One plate design serves a small milling machine twice, as the lower carriage and as the work table, so 800 are needed a year. From its middle, four wheel axles hang at (±50.25, ±50): plain M5 on the left, and on the right eccentrics with a 7.14 mm spigot 2.5 mm long. A drive nut hangs on two M5 screws at (±10, -10). The guide beam beneath is 80 mm wide in x and 2.5 mm below the plate. On the carriage, another 80 mm beam lies across the top, centred in y, held by brackets with M5 screws at (±30, ±50). On the table, work lies on top, with up to 150 N of cutting force in the middle. The heads of the axle and nut screws are 9 mm across and 1.5 mm high, and must lie below the top surface. A side may measure up to 140 mm.

Stiffness sets the thickness. With 150 N in the middle of the 100.5 mm between wheel tracks, a plain 6 mm plate of aluminium bends by about 0.02 mm; 4 mm would give 0.07. The stress at the middle holes is only about 7 MPa.

The plate is 125 mm square, milled from 6061-T6 and black anodised. Axle heads sit in counterbores 2 mm deep: 9.6 mm wide on the plain side, and 12 mm over the 7.2 mm eccentric holes. That leaves 4 mm of plate for the 2.5 mm spigot. A 32 mm square pocket, also 2 mm deep, sinks the nut's screws. Its holes are repeated at y = +10, so the nut can hang on either side.

The bracket holes are tapped, since a nut under them would meet the guide beam. Clearance holes at (±50, ±30) lie outside that beam and can take waste-board screws with nuts. There are further spare holes, among them a middle pair for axles.

The part in CadQuery (millimetres):

```python
"""Large plate. The Y carriage and the table."""

import cadquery as cq

BEAM_W = 80
V_MOUTH = 9.2
M5 = 5
M5_CLEAR = 5.2
BORE_D, BORE_DEPTH = 9.6, 2  # counterbore of a low head
LEAD_IN = 0.3
BEARING_625 = (5, 16, 5, 8.5)
LARGE_WHEEL = (23.9, 10.2, 5.9, BEARING_625)
WHEEL_PRELOAD = 0.05  # by which the eccentrics press each tyre into its slot
ECC_HOLE = 7.2
ECC_BORE_D = 12


def wheel_offset(wheel):
    """From the face of a profile to the axle, when both flanks lie in the 90 degree V."""
    diameter, _, tread, _ = wheel
    return diameter / 2 - (V_MOUTH - tread) / 2 - WHEEL_PRELOAD


PLATE_T, POCKET_DEPTH, POCKET_R = 6, 2, 4
NUT_SCREWS = 20
TABLE, TABLE_R, TABLE_POCKET = 125, 8, (32, 32)
TABLE_TRACK = BEAM_W / 2 + wheel_offset(LARGE_WHEEL)
TABLE_AXLES, TABLE_NUT = 50, 10
ANGLE_AT = 30


def mirrored(*points):
    """The points and their images in both axes."""
    return sorted({(sx * x, sy * y) for x, y in points for sx in (-1, 1) for sy in (-1, 1)})


TABLE_HOLES = mirrored((0, 30), (10, 30), (30, 30), (40, 32), (50, 30), (40, 10), (30, 0))
TABLE_POCKET_HOLES = mirrored((0, 0), (NUT_SCREWS / 2, TABLE_NUT))
TABLE_TAPPED = mirrored((ANGLE_AT, TABLE_AXLES))
TABLE_BORED = mirrored((10, TABLE_AXLES)) + [(-TABLE_TRACK, y) for y in (-TABLE_AXLES, 0, TABLE_AXLES)]
TABLE_ECCENTRIC = [(TABLE_TRACK, y) for y in (-TABLE_AXLES, 0, TABLE_AXLES)]
size = (TABLE, TABLE)
radius = TABLE_R
pocket = TABLE_POCKET
holes = TABLE_HOLES + TABLE_POCKET_HOLES
tapped = TABLE_TAPPED
bored = TABLE_BORED
eccentric = TABLE_ECCENTRIC

result = (
    cq.Workplane("XY")
    .rect(*size)
    .extrude(PLATE_T)
    .edges("|Z")
    .fillet(radius)
    .faces("|Z")
    .edges()
    .chamfer(LEAD_IN)
    .faces(">Z")
    .workplane(origin=(0, 0, PLATE_T))
    .placeSketch(cq.Sketch().rect(*pocket).vertices().fillet(POCKET_R))
    .cutBlind(-POCKET_DEPTH)
    .pushPoints(holes)
    .hole(M5_CLEAR)
    .pushPoints(tapped)
    .hole(M5)
    .pushPoints(bored)
    .cboreHole(M5_CLEAR, BORE_D, BORE_DEPTH)
    .pushPoints(eccentric)
    .cboreHole(ECC_HOLE, ECC_BORE_D, BORE_DEPTH)
)
```
